In a plate reader's carrier, a sprung slider presses the microplate into the corner of its nest with a few newtons, and this part keeps the slider and its 4.4 mm coil spring down in their groove, which is 5 mm deep. From the nest's centre, x right and y rearward, the groove is 6 mm wide about x = 42 and runs from y = 52 to 124, where it widens to 11 mm; a pocket from y = 98 to 113.5 opens through the carrier's right edge at x = 52. M3 threads wait at (33,80) and (33,118), the nest's lead-in ends at y = 65, and a rail passes 5 mm above the carrier; the part is wiped with 70% ethanol, and 800 are needed a year.

Little force acts on this part, so it can be thin: 1 mm stainless steel 304, which stands ethanol without a coating. With button-head screws it rises about 2.7 mm, well under the rail.

It is laser-cut as a plain rectangle, 23 × 56 mm with 2 mm corners, and tumbled, so that no burr scrapes the slider or catches a cloth.

The rectangle runs from y = 71 to 127. That covers the whole spring and the pocket, but leaves the nest's lead-in and the slider's tip open. Its right edge stops 0.5 mm inside the carrier's. Both 3.4 mm screw holes lie left of the groove, over the threads.

The part in build123d (millimetres):

```python
"""Pusher cover."""

from build123d import *

COVER_HOLES = [(33, 80), (33, 118)]
CLEAR = {2.5: 2.9, 3: 3.4, 4: 4.5, 5: 5.5}
DOWN = (Align.CENTER, Align.CENTER, Align.MAX)
FACING = {"+z": (0, 0, 0), "-z": (180, 0, 0), "+x": (0, 90, 0), "-x": (0, -90, 0), "+y": (-90, 0, 0), "-y": (90, 0, 0)}
CUT = Mode.SUBTRACT


def facing(way, level, points, frame=Location()):
    """Places on the face that looks that way at that level; points are its other two coordinates."""
    k = "xyz".index(way[1])
    return [frame * Location((*p[:k], level, *p[k:]), FACING[way]) for p in points]


def holes(places, d, depth):
    with Locations(*places):
        Cylinder(d / 2, depth, align=DOWN, mode=CUT)


with BuildPart() as cover:
    with BuildSketch(), Locations((40, 99)):
        RectangleRounded(23, 56, 2)
    extrude(amount=1)
    holes(facing("+z", 1, COVER_HOLES), CLEAR[3], 1)

result = cover.part
```
